A robot's leg turns about a vertical axis under its pelvis. This piece links the servo's horn to the leg's yoke and carries the bearing between them. Datum: the yoke's top face, z = 0, on the axis.
- Yoke: a 10.4 mm recess, 2.4 mm deep, for rough centring, and eight 2.55 mm holes for the screws, which centre it closely.
- Horn: face at z = 11.1 mm, 28 mm across, with a 10 mm hub 2 mm long pointing down and eight M2.5 threads on a 22 mm circle. The screws come from below, through the yoke.
- Bearing: 30 × 42 × 10 mm, its inner ring 34.3 mm across at the face. Its outer ring must stay clear of the yoke.
- Loads: 2.4 N m of tilting and about 20 N upward in walking, 6 N m of torque at stall, and about 130 N downward when a safety line catches the robot.
- 10 a year, in a dry lab.

Tilt goes into the bearing and torque into the horn, so the piece needs a true seat and two parallel faces. Turning gives both, and 6061-T6 is stiff enough at little weight.

The seat is 29.97 mm, which leaves a film for retaining compound; that bond holds the leg when it pulls down. In standing, a 33 mm shoulder pushes on the inner ring only. It is 1.2 mm thick, and so keeps the outer ring off the yoke.

A 9.9 mm boss finds the yoke's place, but with 0.25 mm of play all round; the screws, a close fit in the yoke's 2.55 mm holes, centre it. A 10.1 mm recess, 2.5 mm deep, centres the horn's hub. Eight 2.7 mm holes let long screws clamp yoke, hub and horn in one stack. They leave 2.6 mm of metal to the bearing seat. A 0.6 mm chamfer leads the bearing on.

CAD program (build123d, mm):

```python
"""Yaw hub. Carries the yaw bearing. Its face z = 0 lies on the yoke, and its recess takes the horn's hub."""

import math
from build123d import *

HORN_PCD = 22
HUB_D = 10
HUB_H = 2
YAW_BEARING = (30, 42, 10)  # 3806: its two rows of angular contact take the leg's tilting moment
GROOVE_W = HUB_D + 0.4
LEAD_IN = 0.6
EDGE_BREAK = 0.3
PELVIS_Z0 = 46
RACE_Z, YAW_SEAT = 46.2, 56.1  # underside of the yaw bearing, and face of the yaw horn, above the hip's centre, which lies 45 mm under the yoke's top face
YOKE_TOP = PELVIS_Z0 - 1
SPIGOT_D, SPIGOT_L, SHOULDER_D, SHOULDER_T = YAW_BEARING[0] - 0.03, YAW_SEAT - RACE_Z, 33, RACE_Z - YOKE_TOP  # a seat for retaining compound
BOSS_PILOT_D, RECESS_D, RECESS_L, DRILL_POINT = GROOVE_W - 0.5, HUB_D + 0.1, 2.5, 118
HUB_HOLE = 2.7  # ISO 273 fine, for M2.5


def ring(full=False):
    """Centres of the horn's holes: all eight if full, else without the first."""
    return [(HORN_PCD / 2 * math.sin(k * math.pi / 4), HORN_PCD / 2 * math.cos(k * math.pi / 4)) for k in range(0 if full else 1, 8)]


top, seat, boss, recess = SHOULDER_T + SPIGOT_L, SPIGOT_D / 2, BOSS_PILOT_D / 2, RECESS_D / 2
with BuildPart() as hub:
    with BuildSketch(Plane.XZ):
        Polygon((0, -HUB_H), (boss - EDGE_BREAK, -HUB_H), (boss, EDGE_BREAK - HUB_H), (boss, 0), (SHOULDER_D / 2, 0), (SHOULDER_D / 2, SHOULDER_T), (seat, SHOULDER_T),
                (seat, top - LEAD_IN), (seat - LEAD_IN, top), (recess, top), (recess, top - RECESS_L), (0, top - RECESS_L - recess / math.tan(math.radians(DRILL_POINT / 2))), align=None)
    revolve(axis=Axis.Z)
    with Locations(*[(x, y, top) for x, y in ring(True)]):
        Hole(HUB_HOLE / 2)

result = hub.part
```
